Your part is the output gear of a flat strain wave reducer: an internal gear of 62 teeth. Heights are from the mounting face.

Inside it works a 60-tooth flexible rim, 20.3 mm over its tips when round, with teeth from 7.7 to 10.3 mm. It is sprung out 0.25 mm at two opposite places and in by as much between them; at its open end the spring reaches 0.30 mm.

Below, it sits on a ring at 8.2 mm with a 22.5 mm bore. Four M1.6 pan screws at 90° on a 26.3 mm circle hold it, with heads 2.8 × 0.8 mm.

The arm's link lies flat on top, over a 30 mm pilot. It uses eight M1.6 screws on 26.3 mm, starting 22.5° from a pan screw, and four 2 mm dowels on 27.3 mm, midway between pan screws. Its screws pass through your part into threads in the ring below, as the pan screws do. The unit may be 12 mm high.

Peak torque is 1.8 N m, and the link presses with 1,290 N. One special cutter is affordable. Make 1,500 a year.

The one special cutter goes here, as a broach, because the spaces need curved flanks. Each flank is two arcs, tangent at a waist, that follow the path of the sprung teeth. A space narrows from 0.528 mm at the 20.25 mm tip circle to 0.371 at 20.45.

On the long axis the rim's tips reach 20.8 mm, so teeth engage by 0.275 mm and clear the 20.95 mm root by 0.075, or 0.025 at the open end. On the short axis they pass 0.225 mm inside the tips. A 0.4 mm lead-in below helps the gear down over the sprung rim.

Tempered 42CrMo4 tube is turned, pocketed and drilled. The tooth spaces are open at both ends, so the broach passes straight through. A 22.48 mm pilot centres the gear on its ring.

Pockets 1.0 mm deep sink the pan heads 0.2 mm below the link's face at 10.5 mm. The dowel holes leave 0.35 mm to the outside, which their given circle dictates.

CAD program (CadQuery, mm):

```python
"""Circular spline."""

from math import cos, degrees, radians, sin
import cadquery as cq

SPLINE_TOP = 10.5
EDGE = 0.15
FINE_EDGE = 0.1
LEAD_IN = 0.3
SPLINE_TEETH = 62
SPLINE_TIP_D, SPACE_MOUTH = 20.25, 0.528
WAIST_D, SPACE_WAIST = 20.45, 0.371
FLANK_END_D, SPACE_END = 20.9, 0.078
WAIST_ANGLE = 31.5
SPLINE_ROOT_D = 20.95
TOOTH_LEAD_IN = 0.4
INNER_BORE = 22.5
INNER_TOP = 8.2
SPLINE_D = 30.0
SPLINE_CIRCLE = 26.3
SPLINE_HOLE_D = 1.7
DOWEL_CIRCLE = 27.3
DOWEL_D = 2.0
SPLINE_HOLES = 16
POCKET_W = 3.2
POCKET_DEPTH = 1.0
PILOT_D = INNER_BORE - 0.02
PILOT_L = 1.3
SPLINE_PLACES = [k * 360 / SPLINE_HOLES for k in range(SPLINE_HOLES)]
SCREW_ANGLES, DOWEL_ANGLES, BOLT_ANGLES = SPLINE_PLACES[::4], SPLINE_PLACES[2::4], SPLINE_PLACES[1::2]


def polar(r, angle):
    return r * cos(radians(angle)), r * sin(radians(angle))


def on_circle(d, angles):
    return [polar(d / 2, a) for a in angles]


def spline_space():
    """Flanks and root of one space of the circular spline, on the x axis, closed from mouth to mouth."""
    mouth, waist, end = (
        cq.Vector(*polar(d / 2, degrees(width / d)))
        for d, width in ((SPLINE_TIP_D, SPACE_MOUTH), (WAIST_D, SPACE_WAIST), (FLANK_END_D, SPACE_END))
    )
    outward = cq.Vector(*polar(1, degrees(SPACE_WAIST / WAIST_D) - WAIST_ANGLE))
    flank = [
        cq.Edge.makeTangentArc(waist, outward * -1, mouth),
        cq.Edge.makeTangentArc(waist, outward, end),
    ]
    root = cq.Edge.makeThreePointArc(end, cq.Vector(SPLINE_ROOT_D / 2, 0), cq.Vector(end.x, -end.y))
    across = cq.Edge.makeLine(cq.Vector(mouth.x, -mouth.y), mouth)
    upper, lower = flank, [edge.mirror("XZ") for edge in flank]
    return cq.Wire.assembleEdges([upper[0], upper[1], root, lower[1], lower[0], across])


pilot_z, tip_r = INNER_TOP - PILOT_L, SPLINE_TIP_D / 2
spline = (
    cq.Workplane("XZ")
    .polyline([
        (tip_r + TOOTH_LEAD_IN, pilot_z),
        (PILOT_D / 2 - LEAD_IN, pilot_z),
        (PILOT_D / 2, pilot_z + LEAD_IN),
        (PILOT_D / 2, INNER_TOP),
        (SPLINE_D / 2 - EDGE, INNER_TOP),
        (SPLINE_D / 2, INNER_TOP + EDGE),
        (SPLINE_D / 2, SPLINE_TOP - EDGE),
        (SPLINE_D / 2 - EDGE, SPLINE_TOP),
        (tip_r, SPLINE_TOP),
        (tip_r, pilot_z + TOOTH_LEAD_IN),
    ])
    .close()
    .revolve(360, (0, 0, 0), (0, 1, 0))
)
spline = (
    spline.faces(">Z").workplane(origin=(0, 0, SPLINE_TOP))
    .polarArray(SPLINE_D / 2, 0, 360, len(SCREW_ANGLES))
    .slot2D(SPLINE_D - SPLINE_CIRCLE + POCKET_W, POCKET_W)
    .cutBlind(-POCKET_DEPTH)
    .pushPoints(on_circle(SPLINE_CIRCLE, SCREW_ANGLES))
    .hole(SPLINE_HOLE_D)
)
for circle, angles, d in ((SPLINE_CIRCLE, BOLT_ANGLES, SPLINE_HOLE_D), (DOWEL_CIRCLE, DOWEL_ANGLES, DOWEL_D)):
    spline = spline.pushPoints(on_circle(circle, angles)).cskHole(d, d + 2 * FINE_EDGE, 90)

space = cq.Workplane("XY").add(spline_space()).toPending().extrude(SPLINE_TOP).val()
# A tooth stands on the x axis
spaces = (
    cq.Workplane("XY")
    .polarArray(0, 180 / SPLINE_TEETH, 360, SPLINE_TEETH)
    .eachpoint(lambda loc: space.moved(loc))
)
result = spline.cut(spaces)
```
